- Gives a padlock its customer's colour: a cover round one side lobe of the case, flush with the skin beside it.
- Datum: case underside z = 0, seam y = 0, tip of the lobe x = -15; mm.
- The lobe is 12.8 thick with a nose of radius 6. Its recess is 0.95 deep, runs from z 4.5 to 29.8, and ends at x -5.4 on front and back.
- Each face has two pockets in the recess floor, at z 7.9 and 26.4: 2.8 high, 0.6 deep, from x -7.2 to -5.65.
- It is pushed on along +x once the case is closed, and must then stay on without tools or glue.
- Handled daily, dropped from 1 m, in rain, -20 to 60 °C.
- Quantity: 500,000 a year, in several colours.

Colour that changes by customer is easiest in the plastic itself, so this is an ABS moulding, with no paint to chip. The wall is 0.95 mm throughout, which fills the recess flush and cools evenly. The outline leaves a 0.1 mm gap.

Two legs wrap the lobe, and each carries two barbs 0.55 mm high. Their leading edges are chamfered by half the barb's width, so a push spreads the legs. Taken as a straight 7 mm cantilever, a leg strains by 1.5 x 0.95 x 0.55 / 7² = 1.6%, which ABS takes for a single assembly. The curved nose bends too, so the true figure is lower.

A spread leg draws its barbs back a little. They therefore sit 0.4 mm clear of the pocket's catching wall, and drop in before the nose is hard home. The price is 0.4 mm of float. The barbs are undercuts, so the mould needs a slide at each end.

CAD program (FreeCAD, mm):

```python
"""Panel. It wraps round to the back in the same outline, and its legs spring over the shells"""

from math import atan, atan2, cos, radians, sin, tan

import FreeCAD as App
import Part
from FreeCAD import Vector

DRAFT = 1
POCKET_DRAFT = 2
LEAN = tan(radians(DRAFT))
LEFT, HEIGHT = -15, 33.5
LEFT_DEPTH, WAIST_DEPTH = 6.4, 5  # from the seam
CROWN_X, CROWN_FALL, CREASE_X = -5.7, 0.5, -2.5
NOSE_X, NOSE_R = LEFT + LEAN * (LEFT_DEPTH - CROWN_FALL), 6  # the case's round nose, which the panel follows
PANEL_X, PANEL_Z, PANEL_R, RECESS = -5.5, (4.6, 29.7), 2.8, 0.95
BARB_X, BARB_Z, BARB_W, BARB_L, BARB_H = -6.8, (7.9, 26.4), 1.1, 2.4, 0.55


def nearest_edge(shape, point):
    """The edge whose middle is nearest to the point."""
    return min(shape.Edges, key=lambda edge: edge.CenterOfMass.distanceToPoint(point))


def mirror_y(shape):
    """The shape on the other side of the XZ plane."""
    return shape.mirror(Vector(0, 0, 0), Vector(0, 1, 0))


def plan(inset=0):
    """The left lobe of the body, seen from above and extruded to its height."""
    lean = radians(DRAFT)
    fall = atan(CROWN_FALL / (CROWN_X - NOSE_X))
    turn = 2 * atan2(LEFT_DEPTH - WAIST_DEPTH, CREASE_X - CROWN_X) + fall  # direction of the arc at the crease
    miter = inset / (1 + sin(lean + fall))
    nose = Vector(NOSE_X + miter * (cos(lean) + sin(fall)), CROWN_FALL - LEFT_DEPTH + miter * (sin(lean) + cos(fall)), 0)
    crown = Vector(CROWN_X + inset * sin(fall), -LEFT_DEPTH + inset * cos(fall), 0)
    crease = Vector(CREASE_X - inset * sin(turn), -WAIST_DEPTH + inset * cos(turn), 0)

    # the arc leaves the crown in line with the flank
    radius = (crease.x - crown.x) / (sin(turn) + sin(fall))
    halfway = (turn - fall) / 2
    middle = crown + Vector(sin(halfway) + sin(fall), cos(fall) - cos(halfway), 0) * radius
    arc = Part.Arc(crown, middle, crease).toShape()

    lines = Part.makePolygon([
        crease,
        Vector(crease.x, 0, 0),
        Vector(LEFT + inset / cos(lean), 0, 0),
        nose,
        crown,
    ])
    half = Part.Face(Part.Wire(lines.Edges + [arc])).extrude(Vector(0, 0, HEIGHT))
    half = half.makeFillet(NOSE_R - inset, [nearest_edge(half, nose + Vector(0, 0, HEIGHT / 2))])
    return half.fuse(mirror_y(half)).removeSplitter()


def wrap(thickness):
    """A skin round the left lobe, in the panel's outline. It narrows toward its tip."""
    z0, z1, tip, rise = PANEL_Z[0], PANEL_Z[1], PANEL_X, LEAN * (PANEL_X - LEFT) / 2
    y = -LEFT_DEPTH - 1
    outline = Part.makePolygon([
        Vector(LEFT - 1, y, z0 - rise),
        Vector(tip, y, z0 + rise),
        Vector(tip, y, z1 - rise),
        Vector(LEFT - 1, y, z1 + rise),
        Vector(LEFT - 1, y, z0 - rise),
    ])
    block = Part.Face(outline).extrude(Vector(0, 2 * (LEFT_DEPTH + 1), 0))
    corners = [nearest_edge(block, Vector(tip, 0, z)) for z in (z0 + rise, z1 - rise)]
    return block.makeFillet(PANEL_R, corners).cut(plan(thickness))


def barbs():
    """Two barbs inside the panel's front leg"""
    wall = RECESS - LEFT_DEPTH + CROWN_FALL * (BARB_X - CROWN_X) / (NOSE_X - CROWN_X)
    depth = BARB_H + RECESS / 2
    flare = depth * tan(radians(POCKET_DRAFT))  # on each side
    y0 = wall - RECESS / 2
    y1 = y0 + depth
    x0, x1 = BARB_X, BARB_X + BARB_W
    solids = []
    for z in BARB_Z:
        z0, z1 = z - BARB_L / 2, z + BARB_L / 2
        barb = Part.makeWedge(
            x0 - flare, y0, z0 - flare, z0, x0,
            x1 + flare, y1, z1 + flare, z1, x1,
        )
        solids.append(barb.makeChamfer(BARB_W / 2, [nearest_edge(barb, Vector(x1, y1, z))]))
    return solids


teeth = barbs()
panel = wrap(RECESS).multiFuse(teeth + [mirror_y(barb) for barb in teeth]).common(plan()).removeSplitter()

result = panel
Part.show(result)
```
